- Job: close the gear room of a small RC steering servo, carry the upper bearings and stop the output. 100,000 a year.
- Datum: servo underside; x from mid-length toward the lead.
- Seam at 16, on a case 35 × 15 with a lip 32.94 × 12.94, 0.8 high.
- Output, x 6: journal 5.8; wheel 12.9 across, top at 22.8; on it a tab 2 wide, 2 high, reaching 5 from the axis, +x at mid travel. Normal travel ±90°; the sensor ends at ±135°. Side load 22 N; about 70 N at the tab after a control fault.
- Gear pins, 1 mm: x −2.8, tip 27.0, gear face 25.1 in a 3.3 bore, its wheel 11.44 across up to 26.4; x −10, tip 27.3, gear top 26.4. End play 0.2.
- Four 1.4 screws from below at ±15.9, ±5.9, tips at 22.7.
- Chassis pocket 36 × 15.5; a strap presses the roof; the steering arm sweeps from 28.5.

The cover is a bearing plate as much as a lid, so I mould it in glass-filled nylon with 1 mm walls. Beside the output wheel they are eased to 0.8, or the wheel would touch them near its top.

Roof and boss alone give the journal 1.6 mm of bore. A collar inside brings that to 3.1, and it is cut open where the neighbouring wheel passes. The stops stand at 100°, between the normal travel and the sensor's end. Each runs from the side wall to an end of the collar, so the blow doesn't land on a free-standing post.

Both pins enter blind seats with funnel mouths, which find the pin tips as the cover goes down. A raised pad takes the strap and thickens the roof over the outer pin. The screws form 4.2 mm of thread, three diameters. Ribs 0.4 mm proud on the end faces locate the servo along its pocket; each needs a slide in the mould.

The model, in CadQuery:

```python
"""Top cover."""

import math
import cadquery as cq

CASE_L, CASE_W, CORNER_R = 35, 15, 0.9
UPPER_SEAM = 16
SEAM_BREAK = 0.1
DRAFT, STEEP_DRAFT, EDGE_R = 0.5, 5, 0.15
SCREW_INSET = 1.6
COVER_WALL = 1
POST_R = 1.6
ROOT_R = 0.3
SLIP, END_PLAY, CLEAR, LEAD_IN = 0.15, 0.2, 0.2, 0.3  # play across a moulded seat, and along each shaft
SHOULDER_Z, LEDGE_Z, ROOF_Z = 24.4, 27.4, 27.7
KNEE_X, KNEE_Z, LEDGE_FROM, LEDGE_TO = -10, 26.5, -9.5, 9.3
ROOF_W, ROOF_FROM, ROOF_TO, ROOF_SLOPE = 13.2, -13.9, 13.3, 55
PAD_FROM, PAD_TO, PAD_H, PAD_RIM, PAD_DEPTH = -11.4, -3.1, 0.5, 0.6, 0.3
DIMPLE_X, DIMPLE_D, DIMPLE_FLOOR_D, DIMPLE_DEPTH = -5.8, 2.5, 1.5, 0.3
PIP_D, PIP_H = 0.9, 0.1
BOSS_D, BOSS_H, BOSS_R = 12, 0.6, 0.25
BOSS_CORING, COLLAR_D, COLLAR_Z, COLLAR_OPEN = 0.5, 7.8, 25.2, 2
END_RIB_Z, END_RIB_H, END_RIB_W, END_RIB_OUT, END_RIB_LAND, END_RIB_HOLLOW = 18.8, 2, 14, 0.4, 0.3, 0.15
OUTPUT_X = 6
SPLINE_D = 5.8
OUTPUT_CENTRES = 8.8
PIN_CENTRES = 7.2
WHEEL_3_TIP = 11.44
JOURNAL_PLAY = 0.06
PIN_D = 1
PIN_SLIP = 0.02
MIDDLE_PIN_Z, MIDDLE_PIN_L, MIDDLE_BOSS_D, MIDDLE_MOUTH_D = 13, 14, 2.9, 1.9
OUTER_PIN_Z, OUTER_PIN_L, OUTER_BOSS_D, OUTER_MOUTH_D = 17.8, 9.5, 2.6, 1.5
DECK_Z = 15.5
GEAR_GAP = 0.25
GEAR_1_Z, WHEEL_1_W, WHEEL_2_W, MESH_4_W, GEARS_TOP = 15.7, 0.8, 1.8, 4, 26.4
HUB_3_DEPTH = 1.3
WHEEL_4_ROOM = 13.25
TAB_W = 2
STOP_ANGLE = 100
STOP_T, BUTTRESS_T, BUTTRESS_L, BUTTRESS_R = 1, 0.8, 1.2, 4.8
SCREW_CLEAR_D, CASE_PILOT_D, CASE_PILOT_DEPTH, CASE_LEAD_DEPTH = 1.6, 1.2, 7.5, 2.5
SLOPE = math.tan(math.radians(DRAFT))
FIT = SLIP / 2  # on each side
SCREW_X, SCREW_Y = CASE_L / 2 - SCREW_INSET, CASE_W / 2 - SCREW_INSET
CEILING_Z = ROOF_Z - COVER_WALL
MIDDLE_X = OUTPUT_X - OUTPUT_CENTRES
MOTOR_X = MIDDLE_X - PIN_CENTRES  # the outer pin stands above the motor
GEAR_2_Z = GEAR_1_Z + WHEEL_1_W + GEAR_GAP
GEAR_3_Z = GEAR_2_Z + WHEEL_2_W + GEAR_GAP
WHEEL_4_TOP = GEAR_3_Z + MESH_4_W
WHEEL_3_Z = WHEEL_4_TOP + GEAR_GAP
MIDDLE_SEAT_Z, OUTER_SEAT_Z = GEARS_TOP - HUB_3_DEPTH + END_PLAY / 3, GEARS_TOP + END_PLAY / 2
UP = (0, 0, 1)
DOWN = (0, 0, -1)


def level(z, x=0):
    return cq.Workplane("XY", origin=(x, 0, z))


def boss(d, height, root_at, direction=UP):
    """A round boss with draft, d across at its free end."""
    return cq.Solid.makeCone(d / 2 + 2 * SLOPE * height, d / 2, height, root_at, direction)


def drafted_block(length, width, height, draft):
    """A block that narrows with the draft from the XY plane to that height."""
    narrowing = 2 * abs(height) * math.tan(math.radians(draft))
    return (
        cq.Workplane("XY")
        .rect(length, width)
        .workplane(offset=height)
        .rect(length - narrowing, width - narrowing)
        .loft(ruled=True)
    )


def outline(grow=0.0):
    """The case seen from above."""
    return cq.Sketch().rect(CASE_L + 2 * grow, CASE_W + 2 * grow).vertices().fillet(CORNER_R + grow).reset()


def room(wall, inset=0.0):
    """The inside of a wall and of its four screw posts, seen from above."""
    x, y = CASE_L / 2 - wall - inset, CASE_W / 2 - wall - inset
    radius = POST_R + inset
    return (
        cq.Sketch()
        .rect(2 * x, 2 * y)
        .rarray(2 * (SCREW_X + radius), 2 * (SCREW_Y + radius), 2, 2)
        .rect(4 * radius, 4 * radius, mode="s")
        .reset()
        .vertices("not (<X or >X or <Y or >Y)")
        .fillet(radius)
        .reset()
        .vertices("<X or >X or <Y or >Y")
        .fillet(EDGE_R)
        .reset()
    )


def shoulder_profile(drop=0.0):
    """The side wall of the top cover: level under the boss, sloping down to both ends."""
    end = CASE_L / 2
    return cq.Workplane("XZ").polyline([
        (-end, DECK_Z), (end, DECK_Z), (end, SHOULDER_Z - drop), (LEDGE_TO, LEDGE_Z - drop),
        (LEDGE_FROM + drop, LEDGE_Z - drop), (KNEE_X + drop, KNEE_Z - drop), (-end, SHOULDER_Z - drop),
    ]).close()


def raised_roof(inset=0.0):
    """The raised roof, or the hollow under it."""
    foot_z, top_z = SHOULDER_Z - 2 * COVER_WALL, ROOF_Z - inset
    rise = top_z - foot_z
    length = ROOF_TO - ROOF_FROM - 2 * inset * math.tan(math.radians(ROOF_SLOPE / 2))
    width = ROOF_W - 2 * inset
    return (
        level(foot_z, (ROOF_FROM + ROOF_TO) / 2)
        .rect(length + 2 * rise / math.tan(math.radians(ROOF_SLOPE)), width + 4 * SLOPE * rise)
        .workplane(offset=rise)
        .rect(length, width)
        .loft(ruled=True)
    )


height = ROOF_Z - UPPER_SEAM
roof = raised_roof().intersect(level(UPPER_SEAM).placeSketch(outline(-COVER_WALL / 4)).extrude(height))
hollow = (
    shoulder_profile(COVER_WALL)
    .extrude(CASE_W / 2, both=True)
    .union(raised_roof(COVER_WALL))
    .intersect(
        level(UPPER_SEAM)
        .placeSketch(room(COVER_WALL), room(COVER_WALL, height * SLOPE).moved(cq.Location((0, 0, height))))
        .loft(ruled=True)
    )
)

# Walls, shoulders and raised roof
cover = (
    level(UPPER_SEAM)
    .placeSketch(outline())
    .extrude(height, taper=DRAFT)
    .edges("<Z")
    .chamfer(SEAM_BREAK)
    .intersect(shoulder_profile().extrude(CASE_W, both=True))
)
cover = (
    cover.edges()
    .filter(lambda e: e.Center().z > SHOULDER_Z and (abs(e.Center().y) > ROOF_W / 2 or abs(e.Center().x) > ROOF_TO))
    .fillet(EDGE_R)
    .union(roof)
)

# Rimmed pad with its dimple
pad_x, pad_l = (PAD_FROM + PAD_TO) / 2, PAD_TO - PAD_FROM
pad = level(ROOF_Z, pad_x).rect(pad_l, ROOF_W).extrude(PAD_H, taper=2 * DRAFT)
recess = drafted_block(pad_l - 2 * PAD_RIM, ROOF_W - 2 * PAD_RIM, -PAD_DEPTH, STEEP_DRAFT)
cover = cover.union(pad).cut(recess.translate((pad_x, 0, ROOF_Z + PAD_H))).edges(">Z").fillet(EDGE_R)
dimple_floor = (DIMPLE_X, 0, ROOF_Z + PAD_H - PAD_DEPTH - DIMPLE_DEPTH)
cover = cover.cut(cq.Solid.makeCone(DIMPLE_FLOOR_D / 2, DIMPLE_D / 2, DIMPLE_DEPTH, dimple_floor))
cover = cover.union(cq.Solid.makeCone(PIP_D / 2, PIP_D / 2 - PIP_H, PIP_H, dimple_floor))

# Round boss, the upper bearing of the output
cover = cover.union(boss(BOSS_D, BOSS_H, (OUTPUT_X, 0, ROOF_Z))).edges(">Z").fillet(BOSS_R)

# End ribs, which locate the servo in the chassis
inner, outer, top = CASE_L / 2 - COVER_WALL / 2, CASE_L / 2 + END_RIB_OUT, END_RIB_Z + END_RIB_H
end_ribs = (
    cq.Workplane("XZ")
    .moveTo(outer, END_RIB_Z + END_RIB_LAND)
    .lineTo(outer, END_RIB_Z)
    .lineTo(inner, END_RIB_Z)
    .lineTo(inner, top)
    .lineTo(outer, top)
    .lineTo(outer, top - END_RIB_LAND)
    .threePointArc((outer - END_RIB_HOLLOW, END_RIB_Z + END_RIB_H / 2), (outer, END_RIB_Z + END_RIB_LAND))
    .close()
    .extrude(END_RIB_W / 2, both=True)
    .mirror("YZ", union=True)
)
cover = cover.union(end_ribs)

# Gear room, cored under the round boss to keep the wall even
coring = (
    cq.Sketch()
    .push([((BOSS_D + SPLINE_D) / 4, CEILING_Z + BOSS_CORING / 2)])
    .trapezoid((BOSS_D - SPLINE_D) / 2 - COVER_WALL - CLEAR, BOSS_CORING, 60)
    .reset()
    .vertices(">Y")
    .fillet(ROOT_R)
    .reset()
)
cover = cover.cut(hollow).cut(
    cq.Workplane("XZ", origin=(OUTPUT_X, 0, 0)).placeSketch(coring).revolve(360, (0, 0, 0), (0, 1, 0))
)

# The side walls are eased for the output wheel, and the ledges for the third wheel
cover = cover.cut(cq.Solid.makeCone(
    WHEEL_4_ROOM / 2 + SLOPE * (WHEEL_3_Z - UPPER_SEAM), WHEEL_4_ROOM / 2, WHEEL_3_Z - UPPER_SEAM, (OUTPUT_X, 0, UPPER_SEAM)
))
cover = cover.cut(level(CEILING_Z - COVER_WALL, MIDDLE_X).circle(WHEEL_3_TIP / 2 + GEAR_GAP).extrude(COVER_WALL))

# A collar, open toward the third wheel, doubles the length of the upper bearing; its ends run into the stops
collar_h = CEILING_Z + BOSS_H - COLLAR_Z
collar = cq.Workplane(
    obj=cq.Solid.makeCone(COLLAR_D / 2, COLLAR_D / 2 + SLOPE * collar_h, collar_h, (OUTPUT_X, 0, COLLAR_Z))
).intersect(
    cq.Workplane("XZ", origin=(OUTPUT_X, 0, COLLAR_Z))
    .polyline([(-COLLAR_OPEN, 0), (COLLAR_D, 0), (COLLAR_D, collar_h), (-COLLAR_OPEN - SLOPE * collar_h, collar_h)])
    .close()
    .extrude(COLLAR_D, both=True)
)
cover = cover.union(collar)

# Two buttressed stops for the output's tab; their lower ends also hold its wheel down
stop_z, stop_r = WHEEL_4_TOP + END_PLAY / 2, SPLINE_D / 2 + LEAD_IN
stop_h = CEILING_Z + BOSS_H - stop_z
stop_l, buttress_l = (CASE_W - COVER_WALL / 2) / 2 - stop_r, STOP_T / 2 + BUTTRESS_L
buttress = drafted_block(BUTTRESS_T, buttress_l, stop_h, -DRAFT).translate(
    (BUTTRESS_R, (TAB_W + STOP_T + buttress_l) / 2, 0)
)
stops = (
    drafted_block(stop_l, STOP_T, stop_h, -DRAFT)
    .translate((stop_r + stop_l / 2, (TAB_W + FIT + STOP_T) / 2, 0))
    .union(buttress)
    .rotate((0, 0, 0), (0, 0, 1), STOP_ANGLE)
    .translate((OUTPUT_X, 0, stop_z))
)
cover = cover.union(stops).union(stops.mirror("XZ"))

# Upper seats of the gear pins, with funnel mouths; the bosses hold the gears down
for x, boss_d, mouth_d, mouth_z, pin_top in (
    (MIDDLE_X, MIDDLE_BOSS_D, MIDDLE_MOUTH_D, MIDDLE_SEAT_Z, MIDDLE_PIN_Z + MIDDLE_PIN_L),
    (MOTOR_X, OUTER_BOSS_D, OUTER_MOUTH_D, OUTER_SEAT_Z, OUTER_PIN_Z + OUTER_PIN_L),
):
    cover = (
        cover.union(boss(boss_d, CEILING_Z - mouth_z, (x, 0, CEILING_Z), DOWN))
        .copyWorkplane(cq.Workplane(cq.Plane(origin=(x, 0, mouth_z), xDir=(1, 0, 0), normal=DOWN)))
        .cskHole(PIN_D + PIN_SLIP, mouth_d, 90, depth=pin_top + SLIP - mouth_z)
    )

# Bore of the output
bore_d = SPLINE_D + JOURNAL_PLAY
cover = (
    cover.copyWorkplane(level(ROOF_Z + BOSS_H, OUTPUT_X))
    .cskHole(bore_d, SPLINE_D + 2 * EDGE_R, 90, depth=ROOF_Z + BOSS_H - COLLAR_Z)
    .cut(cq.Solid.makeCone((bore_d + LEAD_IN) / 2, bore_d / 2 - FIT, LEAD_IN + 2 * FIT, (OUTPUT_X, 0, COLLAR_Z)))
)

# Pilot holes of the case screws
for d, depth in ((CASE_PILOT_D, CASE_PILOT_DEPTH), (SCREW_CLEAR_D, CASE_LEAD_DEPTH)):
    cover = cover.cut(level(UPPER_SEAM).rarray(2 * SCREW_X, 2 * SCREW_Y, 2, 2).circle(d / 2).extrude(depth))

result = cover
```
